- Carries a 48 mm dress hose forward above a robot's forearm, which rolls underneath.
- Datum: elbow axis; x forward, z up. All sideways sizes are from the posts' centre line.
- Hung from two posts, each 60 × 30 mm, at x = 200 and 420. Their undersides are at z = 440, and each has two M8 screws at ±16 mm along x that reach 20 mm below.
- Hose clamps on top at x = 550, 990, 1,070 and 1,170; each has two M6 screws 66 mm apart across the bar.
- Junction box on top at x = 487, with two M4 screws at (−25, −18) and (25, 18) mm from its middle.
- The rolling arm sweeps up to z = 405 at x = 1,200, and lower behind that.
- Hose pull at the last clamp: 200 N downward.
- Oil mist. Number needed: 400 a year.

Between the posts and the rolling arm there are 35 mm at the front end. A flat bar 20 mm thick leaves 15 mm free there.

The bar runs from x = 170 to 1,200, so it is a cantilever beyond the second post. With 200 N at the last clamp, the section at the front M8 thread sees 200 × 734 / 4,800 mm³ = 31 MPa. The front end sinks by about 8 mm, which leaves about 7 mm of the gap.

The section is standard 80 × 20 mm flat bar in 6061-T6: sawn, drilled, tapped and painted, with no bending or welding. A width of 80 mm takes the clamp screws at ±33 mm, with 4 mm of metal outside the thread; the clamps themselves overhang a little.

The post screws have threads through the full 20 mm. The clamp and box threads are blind.

The model, in OpenSCAD:

```openscad
// Hose bar. Origin on the elbow axis, x forward and z up; the posts' centre line is at y = 12.

$fn = 96;
eps = 0.01;

// Thread diameter, pitch
PITCH = [[3, 0.5], [4, 0.7], [5, 0.8], [6, 1], [8, 1.25], [10, 1.5], [12, 1.75], [16, 2], [20, 2.5], [24, 3]];

// Largest bundle diameter, screw pitch, clamp height
CLAMP_GROUPS = [[12, 20, 27], [18, 26, 33], [25.4, 33, 36], [30, 40, 42], [42, 52, 58], [54, 66, 66]];

RAIL_TOP = 470;
RAIL_THICKNESS = 6;
POST_HEIGHT = 24;
BAR_THICKNESS = 20;
BAR_REAR = 170;
BAR_LENGTH = 1030;
BAR_WIDTH = 80;
HOSE_D = 48;
BAR_FACE = [0, 12, RAIL_TOP - RAIL_THICKNESS - POST_HEIGHT];

POST_FACES = [200, 420];
POST_BOLT_D = 8;
POST_BOLTS = [[-16, 0], [16, 0]];

HOSE_CLAMPS = [550, 990, 1070, 1170];
CLAMP_BOLT_D = 6;
CLAMP_ENGAGED = 6;
CLAMP_SIZE = [for (group = CLAMP_GROUPS) if (HOSE_D <= group[0]) group][0];
CLAMP_BOLT_LENGTH = 5 * floor((CLAMP_SIZE[2] + CLAMP_ENGAGED - 4) / 5);
CLAMP_BOLTS = [[0, -CLAMP_SIZE[1] / 2], [0, CLAMP_SIZE[1] / 2]];

BAR_JUNCTION = 487;
JUNCTION_BOLT_D = 4;
JUNCTION_BOLT_LENGTH = 55;
JUNCTION_GRIP = 49;
JUNCTION_BOLTS = [[-25, -18], [25, 18]];

function thread_depth(d, length, grip) = ceil(length - grip + 1.5 * lookup(d, PITCH));
function tap_drill(d) = round(10 * (d - lookup(d, PITCH) + 0.001)) / 10;

// A hole down from the joint face
module hole(d, depth) {
    translate([0, 0, -depth])
        cylinder(d = d, h = depth + eps);
}

// Threads below the joint face: through a wall of that thickness, or blind with the tap drill going on.
module tapped(d, points, length = 0, grip = 0, through = 0) {
    thread = thread_depth(d, length, grip);
    for (p = points)
        translate(p)
            if (through > 0) {
                hole(d, through + eps);
            } else {
                hole(tap_drill(d), thread + 3 * lookup(d, PITCH));
                hole(d, thread);
            }
}

translate(BAR_FACE)
    difference() {
        translate([BAR_REAR, -BAR_WIDTH / 2, -BAR_THICKNESS])
            cube([BAR_LENGTH, BAR_WIDTH, BAR_THICKNESS]);

        for (x = POST_FACES)
            translate([x, 0, 0])
                tapped(POST_BOLT_D, POST_BOLTS, through = BAR_THICKNESS);

        for (x = HOSE_CLAMPS)
            translate([x, 0, 0])
                tapped(CLAMP_BOLT_D, CLAMP_BOLTS, CLAMP_BOLT_LENGTH, CLAMP_BOLT_LENGTH - CLAMP_ENGAGED);

        translate([BAR_JUNCTION, 0, 0])
            rotate([0, 0, 180])
                tapped(JUNCTION_BOLT_D, JUNCTION_BOLTS, JUNCTION_BOLT_LENGTH, JUNCTION_GRIP);
    }
```
